Design the base on which a complete feeding station is built, carried to a training bench and fixed there.

The datum is the station's nest, with x to the right and y toward the transfer arm. The deck's T-slots run along x at y = 1 + 37n mm and take M5 nuts. During fitting the nest is lined up with the arm, which needs ±5 mm in both directions.

The base carries:
- four 20 mm posts with M5 threads in their feet, at x ±45, y -165 and -35
- a terminal rail, M4 at x -180, y -220 and -60
- a wiring duct, M4 at x -101, y -250.5 and -35.5
- a valve block, M4 at (-23.5, -244) and (13.5, -196)

It must lie flat on the deck. There is room from x -295 to 205 and y -500 to 64. A jammed piece can push the posts' tops with 100 N along y. 150 a year.

Six M4 threads and four flush screws from below decide the thickness. In 4.76 mm steel plate an M4 thread has almost seven turns, and an M5 countersink about 2.9 mm deep leaves 1.9 mm of metal under the post. The plate can then lie flat on the deck.

It measures 355 x 350 mm and weighs about 4.6 kg, so the station stands steady while it is built on the bench.

The deck's slots already let it move along x. For y, the four fixing holes are slots 5.5 mm wide with 10 mm between their end centres, which gives the ±5 mm. They lie at y -295 and 1, over two of the deck's slots, and at x -240 and 72, outside the posts.

The S235 plate is cut by laser, then countersunk and tapped in a jig. It is too large to tumble, so its edge is broken separately. Corners have a 6 mm radius, and powder coating protects the steel.

CAD program (build123d, mm):

```python
"""Feed plate."""

from functools import cache
from build123d import *

X, Y, Z = Vector(1, 0, 0), Vector(0, 1, 0), Vector(0, 0, 1)
CUT = Mode.SUBTRACT


def grid(xs, ys):
    return [(x, y) for x in xs for y in ys]


def both(size, middle=0):
    return (middle - size, middle + size)


def level(spots, z):
    return [(x, y, z) for x, y in spots]


STEEL = 4.76
CLEAR = {3: 3.4, 4: 4.5, 5: 5.5, 6: 6.6, 8: 9, 10: 11}
SUNK_HEAD = 2.24
PLANKS = 9
SLOT_PITCH = 37
DECK_SLOTS = [SLOT_PITCH * (k + 0.5) for k in range(3 * PLANKS)]
DUCT_SCREW = 40
DUCTS = {"Long": (1976, 40), "Cross": (630, 40), "Feed": (295, 35), "Press": (365, 35), "Assembly": (415, 35), "Sort": (220, 35),
         "Left drawer": (874, 80), "Right drawer": (604, 80), "Drawer side": (530, 80), "Left row": (804, 80), "Right row": (534, 80), "Mains": (260, 80)}  # length, height
DIN_SCREW = 80
VALVE_PITCH = 19
MANIFOLD_HOLE = SLOT_PITCH / 2
STATION_SLOT = 10  # a station slides so far toward the arm before its screws are tightened
AXIS_Y = DECK_SLOTS[21]
GRIP_RADIUS = 160
REACH_STROKE = 100
NEST_Y = AXIS_Y - GRIP_RADIUS - REACH_STROKE


def deck_slot(k, origin=NEST_Y):
    return DECK_SLOTS[k] - origin


FEED_PLATE, FEED_SCREWS = ((-265, 90), (-310, 40)), grid((-240, 72), (deck_slot(6), deck_slot(14)))
FEED_POSTS, FEED_BOARD, FEED_DUCT, FEED_VALVES = grid(both(45), (-165, -35)), (-180, -140), (-101, -143), (-5, -220)


def aim(at, z, x=None):
    """A place at a point, with its z along a direction."""
    z = Vector(z)
    return Location(Plane(Vector(at), x_dir=Vector(x) if x else Y if abs(z.X) > 0.9 else X, z_dir=z))


def block(x, y, z, mode=Mode.ADD, r=0):
    """A block between pairs of coordinates; r rounds its upright edges."""
    with BuildSketch(Plane.XY.offset(min(z))) as outline:
        with Locations((sum(x) / 2, sum(y) / 2)):
            size = abs(x[1] - x[0]), abs(y[1] - y[0])
            RectangleRounded(*size, r) if r else Rectangle(*size)
    extrude(outline.sketch, abs(z[1] - z[0]), dir=Z, mode=mode)


def rods(d, spots, way, length, mode=Mode.ADD):
    with Locations(*[aim(at, way) for at in spots]):
        Cylinder(d / 2, length, align=(Align.CENTER, Align.CENTER, Align.MIN), mode=mode)


def drill(d, spots, way, depth):
    rods(d, spots, way, depth, CUT)


def sink(d, spots, way, depth):
    """Clearance holes, countersunk for ISO 10642."""
    drill(CLEAR[d], spots, way, depth)
    with Locations(*[aim(at, way) for at in spots]):
        Cone(SUNK_HEAD * d / 2, d / 2, (SUNK_HEAD - 1) * d / 2, align=(Align.CENTER, Align.CENTER, Align.MIN), mode=CUT)


def plate_holes(t, clear={}, tapped={}, sunk_top={}, sunk_under={}):
    """Through holes in a plate that lies on z = 0, each kind as {thread size: spots}."""
    for d, spots in clear.items():
        drill(CLEAR[d], level(spots, 0), Z, t)
    for d, spots in tapped.items():
        drill(d, level(spots, 0), Z, t)
    for d, spots in sunk_top.items():
        sink(d, level(spots, t), -Z, t)
    for d, spots in sunk_under.items():
        sink(d, level(spots, 0), Z, t)


def duct_screws(kind, at, along):
    half = DUCTS[kind][0] / 2 - DUCT_SCREW
    return [(at[0] + along.X * s, at[1] + along.Y * s) for s in ((-half, -half / 3, half / 3, half) if kind == "Long" else both(half))]


def din_screws(at, along=X):
    return [(at[0] + along.X * s, at[1] + along.Y * s) for s in both(DIN_SCREW)]


def valve_screws(valves, at, along=X):
    """The two holes of a manifold that lies along that way."""
    half = VALVE_PITCH * (valves + 1) / 2 - 4.5
    return [(at[0] + along.X * u - along.Y * v, at[1] + along.Y * u + along.X * v) for u, v in ((-half, MANIFOLD_HOLE), (half, -MANIFOLD_HOLE))]


def station_plate(size, deck_screws, sunk, tapped):
    with BuildPart() as plate:
        block(*size, (0, STEEL), r=6)
        with BuildSketch():
            with Locations(*deck_screws):
                SlotCenterToCenter(STATION_SLOT, CLEAR[5], rotation=90)
        extrude(amount=STEEL, mode=CUT)
        plate_holes(STEEL, tapped=tapped, sunk_under={5: sunk})
    return plate.part


@cache
def make_feed_plate():
    return station_plate(FEED_PLATE, FEED_SCREWS, FEED_POSTS, {4: din_screws(FEED_BOARD, Y) + duct_screws("Feed", FEED_DUCT, Y) + valve_screws(2, FEED_VALVES, Y)})


result = make_feed_plate()
```
